Neighbouring cells in a battery row are joined in series, pole to pole, by this conductor.

1. Poles: aluminium, flat, 10 mm across, 23 mm apart, tops level.
2. Current: 25 A continuous, 50 A for 3 s.
3. Motion: each cell swells by up to 0.63 mm over its life, and the poles shift with it. The joints must not carry that load.
4. Joining is by laser from above, by a machine that has to find each pole.
5. Room: a bay 44.8 x 34.8 mm, with 6 mm of height above the poles.
6. Dry, closed housing, up to about 60 °C.
7. Six million a year, so grams of metal count.

The poles are aluminium, so an aluminium link welds to them without a mixed joint, and it costs and weighs less than copper. Grade 1050 conducts well and bends easily.

The link is 40 x 24 x 0.8 mm. Its section of 19.2 mm² carries 25 A at 1.3 A/mm². Over the 23 mm between poles that makes about 0.02 W, which is little.

A flat strip would pass the cells' movement straight into the welds. I put an arch across the middle, 10 mm wide and 4 mm high, which opens and closes instead. It fits in the 13 mm between the poles, so the metal over them stays flat. The top of the arch is about 4.5 mm above the poles, inside the 6 mm allowed.

The strip is thin and the arch high to spare the welds. In half-hard 1050, which yields at about 105 MPa, the arch springs by less than 0.1 mm. To move further it bends for good at its crown and feet. Each bend takes 105 x 24 x 0.8² / 4 = 400 N·mm, so over the arch's height the force is 2 x 400 / 4 = 200 N, and the welds carry that. The weld on each pole is a ring 7 mm in mean diameter and 1 mm wide, or 22 mm². It sees 9 MPa of shear, and the bend at the arch's foot adds some 12 MPa of pull at its edge. Together they count as 20 MPa, and even fully soft 1050 yields only at about 30 MPa. A 1.6 mm strip with a 2.5 mm arch would take over 1 kN to bend. That is some 60 MPa of shear in the weld, and soft 1050 breaks at about 50 MPa.

The board that measures the cells' voltages lies beside the links, with its top 1.6 mm above the poles. The link's top is 0.8 mm lower, so I ask that board's designer to step the tabs that are welded to the links, and the legs of the thermistors that are glued to them, down by 0.8 mm.

A 3 mm hole over each pole's centre shows the welder where to aim. Everything is pierced, arched and cut off in one progressive die.

The model, in build123d:

```python
"""Cell link. The arch gives as the cells swell; the holes show the welder where the poles lie."""

from build123d import *

SIDES = (-1, 1)
WIDTH = 585
CELL_T = 21
SPACER_T = 2
CELL_PITCH = CELL_T + SPACER_T
LINK_L, LINK_W, LINK_T = 40, 24, 0.8
ARCH_W, ARCH_H, SIGHT_HOLE = 10, 4, 3  # thin and high, the arch gives at 0.2 kN


def rounds(d, *spots):
    with BuildSketch(mode=Mode.PRIVATE) as sketch:
        with Locations(*spots or [(0, 0)]):
            Circle(d / 2)
    return sketch.sketch


def pads(w, h, r, *spots):
    with BuildSketch(mode=Mode.PRIVATE) as sketch:
        with Locations(*spots or [(0, 0)]):
            RectangleRounded(w, h, r) if r else Rectangle(w, h)
    return sketch.sketch


def outline(*corners):
    """A polygon through (x, y), or (x, y, radius) where the corner is round."""
    if sum(a[0] * b[1] - b[0] * a[1] for a, b in zip(corners, (*corners[1:], corners[0]))) < 0:
        corners = corners[::-1]
    with BuildSketch(mode=Mode.PRIVATE) as sketch:
        Polygon(*[corner[:2] for corner in corners], align=None)
        for x, y, radius in (corner for corner in corners if len(corner) == 3):
            fillet(sketch.vertices().sort_by_distance((x, y, 0))[0], radius)
    return sketch.sketch


def folded(t, r, *path):
    """The section of a sheet of thickness t, bent with inner radius r. The path is one face of it, with the metal on its left."""
    points = [Vector(*point) for point in path]
    ways = [(b - a).normalized() for a, b in zip(points, points[1:])]
    near, far = [], []
    for point, before, after in zip(points, [ways[0], *ways], [*ways, ways[-1]]):
        mitre = Vector(-before.Y - after.Y, before.X + after.X) * (t / (1 + before.dot(after)))
        turn = before.cross(after).Z
        radii = [(), ()] if abs(turn) < 1e-9 else [(r + t,), (r,)] if turn > 0 else [(r,), (r + t,)]
        near.append((point.X, point.Y, *radii[0]))
        far.append((point.X + mitre.X, point.Y + mitre.Y, *radii[1]))
    return outline(*near, *far[::-1])


def boss(plane, sketch, height, draft=0, tip=0, mode=Mode.ADD):
    """Extrudes the sketch from the plane, narrowing by the draft angle, with a radius round its tip."""
    with BuildPart(mode=Mode.PRIVATE) as feature:
        extrude(sketch, amount=height, taper=draft)
        if tip:
            fillet(feature.edges().group_by(Axis.Z, tol_digits=3)[-1], tip)
    add(plane.location * feature.part, mode=mode)


def across(plane, sketch, width, mode=Mode.ADD):
    """Extrudes the sketch evenly to both sides of the plane."""
    boss(plane.offset(-width / 2), sketch, width, mode=mode)


def pierce(plane, sketch):
    across(plane, sketch, 2 * WIDTH, Mode.SUBTRACT)


def trim(plane, sketch):
    across(plane, sketch, 2 * WIDTH, Mode.INTERSECT)


def arched_strip(t, width, start, end, span, rise):
    """A strip along x with an arch across it at x = 0."""
    across(Plane.XZ, folded(t, max(t, 1), (start, 0), (-span / 2, 0), (0, rise), (span / 2, 0), (end, 0)), width)
    trim(Plane.XY, pads(end - start, width, width / 8, ((start + end) / 2, 0)))


with BuildPart() as link:
    arched_strip(LINK_T, LINK_W, -LINK_L / 2, LINK_L / 2, ARCH_W, ARCH_H)
    pierce(Plane.XY, rounds(SIGHT_HOLE, *[(x * CELL_PITCH / 2, 0) for x in SIDES]))

result = link.part
```
